The rotating top of a drone's outer-rotor motor joins the magnet ring to the shaft and carries propeller and fan. Along the shaft from the motor's seat, it stands on a bearing's inner ring at 40 mm, takes a 17.01 mm shaft with a 4 mm key, holds a steel ring of 162.4 mm bore whose top edge is at 47, offers the propeller hub a seat at 62 with M6 screws on a 35 mm square, and offers the fan, 204 mm across, four M4 seats at 59 on a 132 mm circle; the windings reach up to 44.5 between radii 64 and 76, and their cooling air must pass through. It sees 33 N m and 483 N of thrust at peak and 15 kN from the shaft's clamping screw, in rain and dust, and 16,000 are needed a year.

One piece has to be disc, hub and air passage at 16,000 a year, so it is die-cast in A380 and machined only where it locates something or is screwed.

The disc is 204 mm across and 2.5 mm thick, and also forms the fan's floor. Eight openings give 73 cm² for air from the windings. Eight ribs, 3.4 mm thick, run between them from the hub nearly to the magnet ring and carry its torque inward.

A spigot of 162.36 mm centres the steel ring with a thin bond gap. Spigot and bore are turned in one chucking, so the magnets run true to the shaft.

The hub and the four M6 bosses are faced in one cut at 62 mm. The propeller hub then lies on all five at once, and the clamping screw squeezes solid metal. At the hub's narrow foot that is 15,000 / 166 mm² = 90 MPa. The drive torque passes to the propeller through the four M6, 333 N each, so the key only keeps the shaft turning along.

The part in CadQuery (millimetres):

```python
"""Bell. Die-cast rotor disc: floor of the fan, spigot for the rotor ring, hub and bosses for the propeller, bosses for the fan."""

import math
import cadquery as cq

STOCK = 1  # left on forged and cast faces that are machined


def polar(r, angle):
    return r * math.cos(math.radians(angle)), r * math.sin(math.radians(angle))


BEARING_BORE = 17
BEARING_W = 10
BEARING_Z = (2, 30)
SHAFT_D = BEARING_BORE + 0.01
MAGNET_R = (78.2, 81.2)
RING_Z = (20, 47)
BELL_Z, BELL_PLATE, BELL_SPIGOT_Z, BELL_RIB_Z = RING_Z[1], 2.5, 42, 56
BELL_TOP = 62  # hub and bosses are faced in one cut, so that the shaft's screw clamps a solid column
BELL_SPIGOT_D, BELL_BORE = 2 * MAGNET_R[1] - 0.04, SHAFT_D + 0.03  # the spigot is bonded, the bore keyed
KEY_W = 4
KEYWAY_R = 10.3
FAN_R = 102
FAN_Z = (BELL_Z + BELL_PLATE, 59, 70)
FAN_SCREWS = [polar(66, a) for a in range(45, 360, 90)]
PROP_BOLT = 17.5  # four M6 on a square of twice this


def level(z):
    return cq.Workplane("XY", origin=(0, 0, z))


def turned(profile):
    """A profile of (radius, height) revolved about the Z axis."""
    return cq.Workplane("XZ").polyline(profile).close().revolve(360, (0, 0, 0), (0, 1, 0))


top, nose = BELL_Z + BELL_PLATE, BEARING_Z[1] + BEARING_W

bell = level(BELL_Z).circle(FAN_R).extrude(BELL_PLATE)

window = (
    level(BELL_Z - 1)
    .moveTo(*polar(36, 10))
    .lineTo(*polar(74, 10))
    .threePointArc(polar(74, 22.5), polar(74, 35))
    .lineTo(*polar(36, 35))
    .threePointArc(polar(36, 22.5), polar(36, 10))
    .close()
    .extrude(BELL_PLATE + 2)
)
for k in range(8):
    bell = bell.cut(window.rotate((0, 0, 0), (0, 0, 1), 45 * k))

hub = turned([(0, nose), (11.3, nose), (11.4, 45.5), (13, 45.5), (13.1, BELL_Z), (13.1, top),
              (12.8, BELL_TOP + STOCK), (0, BELL_TOP + STOCK)])

spigot = BELL_SPIGOT_D / 2
spigot_ring = turned([(78.2, BELL_Z), (78.5, BELL_SPIGOT_Z), (spigot - 0.5, BELL_SPIGOT_Z),
                      (spigot, BELL_SPIGOT_Z + 0.5), (spigot, BELL_Z)])

ribs = (
    level(top - 1)
    .polarArray((11 + 77) / 2, 0, 360, 8)
    .rect(77 - 11, 2 * 1.7)
    .extrude(BELL_RIB_Z - top + 1, taper=2)
)
prop_bosses = (
    level(top - 1)
    .rarray(2 * PROP_BOLT, 2 * PROP_BOLT, 2, 2)
    .circle(12.4 / 2)
    .extrude(BELL_TOP + STOCK - top + 1, taper=1.5)
)
fan_bosses = (
    level(top - 1)
    .pushPoints(FAN_SCREWS)
    .circle(8.2 / 2)
    .extrude(FAN_Z[1] - top + 1, taper=2)
)
bell = bell.union(hub).union(spigot_ring).union(ribs).union(prop_bosses).union(fan_bosses)

facing = level(BELL_TOP).circle(FAN_R / 2).extrude(STOCK)
bore = level(nose).circle(BELL_BORE / 2).extrude(BELL_TOP - nose)
keyway = level(nose).center(KEYWAY_R / 2, 0).rect(KEYWAY_R, KEY_W).extrude(BELL_TOP - nose)
bell = bell.cut(facing).cut(bore).cut(keyway)

# a thread is drawn at its major diameter
prop_holes = (
    level(BELL_Z)
    .rarray(2 * PROP_BOLT, 2 * PROP_BOLT, 2, 2)
    .circle(6 / 2)
    .extrude(BELL_TOP + 1 - BELL_Z)
)
fan_holes = level(BELL_Z).pushPoints(FAN_SCREWS).circle(4 / 2).extrude(FAN_Z[1] + 1 - BELL_Z)

result = bell.cut(prop_holes).cut(fan_holes)
```
